Design the carrier on which wafers travel through our sputtering machine. It should hold seven 150 mm wafers, 0.675 mm thick and 27 g each, face up on a 390 mm circle, with nothing over their edges. People load it by hand: 8 kg at most with its wafers. We need 25 a year.

Three things lift it in turn, all centred on its axis:
- a lift platform, with a centring cone 229 mm across at its foot and 3 mm high, and a flat ring round it out to 260 mm;
- a transfer fork, which supports it outside a 560 mm circle and centres it between four pins that leave 585 mm free;
- a flat, water-cooled table, from 230 to 554 mm across.

It can leave the table at up to 150 °C and must still fit between the fork's cold pins. Metal and oxide films build up on it, and shouldn't flake off. It is blasted clean from time to time.

Heat and weight pull in different directions here. Stainless steel, 584 mm across, would grow by about 1.3 mm when 130 K warmer, but the pins leave only 1 mm. Molybdenum grows by under 0.4 mm. It is heavy, though.

So the disc is only 3 mm thick, with a 230 mm hole that fits the platform's cone. It weighs 6.3 kg, or 6.5 kg with wafers. At 4 mm it would be 8.6 kg empty, over the limit.

The outline is laser-cut and the seven pockets are milled, 151 mm across and 0.5 mm deep. A wafer drops in with 0.5 mm round it and stands 0.175 mm proud, so no rim shades its edge.

Neighbouring pockets are 18 mm apart. Outside them 21.5 mm of plain rim remain, of which the fork takes 12 mm.

Molybdenum doesn't hold every coating by itself. A film is strained by the difference in growth, which is small for many oxides, but copper grows over three times as much as the disc. So both faces are grit-blasted alike, to about Ra 3 µm, before first use: the films then have a rough surface to grip.

Laser cutting leaves sharp edges at the rim and the hole, which can cut the hands that lift the disc. So all four edges are broken by 0.4 mm. The fork still has 11.6 mm of flat rim to bear on.

CAD program (CadQuery, mm):

```python
"""Pallet."""

import cadquery as cq

TABLE_D = 584
PALLET_T = 3
PALLET_BORE = 230
WAFER_D = 150
WAFERS = 7
WAFER_CIRCLE = 390
POCKET_DEPTH = 0.5
EDGE_BREAK = 0.4  # on the cut edges, which hands meet

pallet = (
    cq.Workplane("XY")
    .circle(TABLE_D / 2)
    .circle(PALLET_BORE / 2)
    .extrude(PALLET_T)
    .edges("%CIRCLE")  # rim and hole, above and below
    .chamfer(EDGE_BREAK)
)
pallet = (
    pallet.faces(">Z")
    .workplane(origin=(0, 0, PALLET_T))
    .polarArray(WAFER_CIRCLE / 2, 0, 360, WAFERS)
    .circle((WAFER_D + 1) / 2)
    .cutBlind(-POCKET_DEPTH)  # pockets for SEMI M1 wafers
)

result = pallet
```
